A servo motor's rotor core is 60 mm long and built from sheets; I want one sheet for the whole core. It carries the flux of six magnet rows, and the field stands still relative to it.

The magnets are bonded on in four rings of 15 mm. Each magnet is 3 mm thick, spans 54° and has an inside radius of 19.32 mm. To calm the cogging, every ring sits 5° further round than the one before, symmetrically about the middle. The magnets must be located sideways while the glue sets.

The shaft's seat is 20.03 mm, and the core is glued to it. One straight key, 4 mm wide, reaches into all four rings with its top 11.5 mm from the axis, midway between two poles of the unstepped rotor. Peak torque is 6 Nm. We stamp 300,000 a year.

The flux is steady, so low-loss electrical steel would be wasted here. I use 1 mm DC01: 60 sheets instead of 120 thinner ones.

One die has to give four angles on one key. The sheet therefore has four keyways, at 37.5, 92.5, 207.5 and 262.5° from a magnet's middle. Each pack of 15 sheets goes on by another one, which turns its magnets by -7.5, -2.5, 2.5 or 7.5° from the pole pattern. The keyways are 4.04 mm wide and clear the key's top by 0.3 mm. The 20.07 mm bore leaves room for glue.

Six ribs, 1.8 mm wide and 1 mm high, stand in the 2 mm gaps between the magnet rows and locate them. Six 5 mm holes lighten the core. They lie under the middles of the poles, where the flux has parted to both sides, and not between poles, where all of it crosses.

CAD program (FreeCAD, mm):

```python
"""Rotor lamination."""

import FreeCAD as App
import Part
from FreeCAD import Vector

BOND = 0.04  # play of bonded seats
POLES, SLOTS = 6, 18
SLOT_PITCH = 360 / SLOTS
CORE_SEAT_D, CORE_PRESS = 20, 0.03  # the shaft's seat: nominal diameter and oversize
CORE_D, CORE_BORE, CORE_SHEET_T, CORE_HOLE_D, CORE_HOLE_PCD = 38.6, CORE_SEAT_D + CORE_PRESS + BOND, 1, 5, 29
RIB_W, RIB_H = 1.8, 1  # ribs of the core between the magnet rows
MAGNET_RINGS = 4
SKEW = SLOT_PITCH / MAGNET_RINGS  # from ring to ring: the four rings share out one period of the cogging
RING_TURNS = [SKEW * (k - (MAGNET_RINGS - 1) / 2) + 360 / POLES * p for k, p in enumerate((1, 0, 4, 3))]  # each ring has a keyway of its own
INDEX_ANGLE = 90  # the core's key lies midway between two poles
CORE_KEY_W = 4
CORE_KEYWAY_H = 1.8
KEYWAY_ANGLES = [INDEX_ANGLE - turn for turn in RING_TURNS]
KEYWAY_W, KEYWAY_END, KEYWAY_R = CORE_KEY_W + BOND, CORE_SEAT_D / 2 + CORE_KEYWAY_H, 0.3


def turned(shape, angle):
    """Copy of the shape, turned about the core's axis."""
    return shape.rotated(Vector(0, 0, 0), Vector(0, 0, 1), angle)


def rounded_bar(x, length, width, radius):
    """Bar along x, as thick as the sheet, with rounded upright edges."""
    bar = Part.makeBox(length, width, CORE_SHEET_T, Vector(x, -width / 2, 0))
    return bar.makeFillet(radius, [e for e in bar.Edges if e.BoundBox.ZLength > CORE_SHEET_T / 2])


# the seams of the disc and the bore lie within a rib and a keyway
disc = turned(Part.makeCylinder(CORE_D / 2, CORE_SHEET_T), 180 / POLES)
rib = rounded_bar(CORE_D / 2 - RIB_H, 2 * RIB_H, RIB_W, 0.5)
sheet = disc.multiFuse([turned(rib, 180 / POLES + 360 / POLES * i) for i in range(POLES)]).removeSplitter()

bore = turned(Part.makeCylinder(CORE_BORE / 2, CORE_SHEET_T), KEYWAY_ANGLES[0])
hole = Part.makeCylinder(CORE_HOLE_D / 2, CORE_SHEET_T, Vector(CORE_HOLE_PCD / 2, 0, 0))
holes = [turned(hole, 360 / POLES * i) for i in range(POLES)]
keyway = rounded_bar(0, KEYWAY_END, KEYWAY_W, KEYWAY_R)
keyways = [turned(keyway, angle) for angle in KEYWAY_ANGLES]

result = sheet.cut([bore] + holes + keyways).removeSplitter()
Part.show(result)
```
